A toy robot tips over too easily unless its feet are heavy. Each foot gets a weight that lies on the sole.

Datum: the ankle's axis on the sole's upper face; y along the foot.
- Weight: at least 22 g, as low as possible.
- A tube 11.8 mm across rises on the axis.
- Two supports rise at y = ±11.3 to ±14.9, each 6.7 mm wide.
- Screw posts 6.5 mm across stand at (0, −33) and (±11, 26).
- Free room: x ±20, up to 6 mm high.
- Ribs of the foot hold the weight down at x = ±13.5, y = ±4 to ±12. Their length will follow its height.
- It must not rattle or rust indoors, or be fitted the wrong way.
- Quantity: 100,000 a year.

The weight should lie flat and low, which calls for a dense sheet. Steel DC01 of 3 mm is cheap and stamps well at this volume. A plate of 32 × 40 mm, less its openings, has 1,073 mm². That gives 1,073 × 3 × 0.00785 = 25 g, with its middle only 1.5 mm above the sole.

The plate ends at y = ±20, short of the screw posts. A 12.2 mm hole clears the tube by 0.2 mm all round and places the plate. Two windows of 9 × 4.8 mm let the supports through.

Between hole and window 4.6 mm of steel remains, and 4.5 mm outside each window. Both are more than the sheet's thickness, so the webs stay sound when punched.

The plate is symmetric both ways and has no wrong way round. After stamping it is tumbled to take off the burrs and then zinc plated, so that the cut edges are covered too.

The part in CadQuery (millimetres):

```python
"""Ballast."""

import cadquery as cq

BALLAST_HOLE = 12.2
BALLAST = (32, 40, 3)
BALLAST_R = 3
BALLAST_WINDOW, WINDOW_R = (13.1, 9, 4.8), 1.5  # y and size

windows = (
    cq.Workplane("XY")
    .rarray(1, 2 * BALLAST_WINDOW[0], 1, 2)
    .rect(*BALLAST_WINDOW[1:])
    .extrude(BALLAST[2])
    .edges("|Z")
    .fillet(WINDOW_R)
)

ballast = (
    cq.Workplane("XY")
    .box(*BALLAST, centered=(True, True, False))
    .edges("|Z")
    .fillet(BALLAST_R)
    .faces(">Z")
    .workplane(origin=(0, 0, 0))
    .hole(BALLAST_HOLE)
    .cut(windows)
)

result = ballast
```
